Please design the tread for the small road wheels that run inside a rubber track belt on a 216 kg robot. The aluminium rim is a plain cylinder, 66 mm in diameter and 32 mm wide, with 2 mm chamfers at its edges. The wheel's axis runs 38 mm above the belt's inner face.

The belt is guided by rubber lugs 14 mm high, which pass 2 mm from the rim's inboard edge and rub there in turns. Top speed is about 230 rpm. On the crest of a kerb the whole machine can stand on four of these wheels, 530 N each. They run in grit, water and splashes of disinfectant. Yearly need: 1,600.

Rim and belt leave a ring 5 mm thick, 66 mm inside and 76 outside. I use the rim's full 32 mm, to keep the pressure low: if the tread flattens over 12 mm, 530 N / (29 × 12 mm) is 1.5 MPa.

Natural rubber suits the constant flexing and resists tearing by grit. Strong disinfectant ages it, so the tyre counts as a wearing piece and is changed with its wheel.

At 1,600 a year a simple two-plate press mould pays. The ring has no undercut and leaves the mould along its axis. It is then bonded to the rim, since a plain cylinder gives it nothing to hook onto.

Both outer edges have a 1.5 mm chamfer. A lug that wanders against the tyre meets a slope instead of a sharp corner, and the tyre fits either way round.

The part in CadQuery (millimetres):

```python
"""Tyre. The z axis is the wheel's; z = 0 is the middle of the belt's width, 37 mm from the rim's inboard edge."""

import cadquery as cq

ROAD_R = 38
TYRE_T = 5
WHEEL_IN = 37
WHEEL_OUT = 69

result = (
    cq.Workplane("XY", origin=(0, 0, WHEEL_IN))
    .circle(ROAD_R)
    .extrude(WHEEL_OUT - WHEEL_IN)
    .faces("<Z or >Z")
    .edges()
    .chamfer(1.5)
    .cut(
        cq.Workplane("XY", origin=(0, 0, WHEEL_IN))
        .circle(ROAD_R - TYRE_T)
        .extrude(WHEEL_OUT - WHEEL_IN)
    )
)
```
